- A knob on the deck of a pool cleaner, with which the owner sets the steering in five positions 6 mm apart, 12 mm each way from the middle.
- Datum: floor of the knob's recess, at mid travel. Travel is along y.
- The recess is 16.8 x 55 mm with 6.2 mm corner radii, and about 1 mm deep. The deck under it is 2.8 mm thick, with a slot 6.8 x 30 mm whose ends limit the travel.
- Below the deck runs a shoe, which must move with the knob and not turn on it. Its top is at z = -3. It has a square socket, 6.1 mm wide and 1 mm deep, over a 3.4 mm hole. A screw of 2.9 x 9.5 mm comes from below, with its head at z = -6.6.
- Pushed with a wet finger, 3 to 8 N. Must be easy to see.
- Sun, chlorine, grit. 60,000 a year.

Red acetal, injection moulded: it slides on the wet deck without grease, and the colour shows which part is meant to be moved. The grade must be UV-stabilised, since plain acetal chalks and turns brittle in the sun.

The knob is 16 x 30 mm and stands about 5.7 mm high near its ends. Its top is dished by about 0.7 mm along the travel, which seats the finger but doesn't replace friction: it rises by 6° at most, so without friction a push of 3 N would need 28 N of pressure. A wet finger that slips there can push on the knob's end, which stands more than 4 mm above the deck. The upper edge is rounded by 2.4 mm. It is hollow from below, with 2.1 mm walls, which keeps sink marks small.

A square key, 5.9 mm at its end, reaches down through the slot and 1 mm into the shoe's socket, which stops the two from turning on each other. The same key meets the slot's ends at 12 mm, before the knob touches its recess. The screw's pilot hole runs up the key and ends 1.4 mm under the dish, so nothing shows on top. The screw bites over 6.9 mm.

The part in CadQuery (millimetres):

```python
"""Slider. The red knob; z = 0 is the floor of its recess."""

import cadquery as cq

DRAFT = 0.6  # on ribs, bosses and bores
SMALL_L = 9.5
SMALL_PILOT = 2.3
KNOB, KNOB_HIGH, KNOB_DIP = (16, 30), 6, 1
KEY, PAD_T, SHOE_T, SHOE_PLAY = 6, 2.8, 1.8, 0.2


def slab(long, wide, z0, z1, draft=1, r=0, grow=0):
    """A rounded rectangle at z0, moved outward by grow, drawn to z1 with draft."""
    outline = cq.Sketch().rect(long + 2 * grow, wide + 2 * grow).vertices().fillet(r + grow)
    return cq.Workplane("XY", origin=(0, 0, z0)).placeSketch(outline).extrude(z1 - z0, taper=draft)


SHOE_TOP = -PAD_T - SHOE_PLAY
KEY_END = SHOE_TOP - 1

saddle = (KNOB[1] / 2) ** 2 / (2 * KNOB_DIP)
dip = (
    cq.Workplane("YZ", origin=(0, 0, KNOB_HIGH - KNOB_DIP + saddle))
    .circle(saddle)
    .extrude(20, both=True)
)
pilot = (
    cq.Workplane("XY", origin=(0, 0, KEY_END))
    .circle(SMALL_PILOT / 2)
    .extrude(SHOE_TOP - 2 * SHOE_T + SMALL_L + 0.7 - KEY_END, taper=DRAFT)
)

knob = slab(*KNOB, 0, KNOB_HIGH + 1, 4, r=6.5).cut(dip)
knob = knob.faces("%CYLINDER").edges().fillet(2.4)
knob = (
    knob.cut(slab(*KNOB, 0, KNOB_HIGH - KNOB_DIP - 2, 4, r=6.5, grow=-2.1))
    .union(slab(KEY, KEY, KEY_END, KNOB_HIGH - KNOB_DIP - 1, -DRAFT, r=0.6, grow=-0.05))
    .cut(pilot)
)

result = knob
```
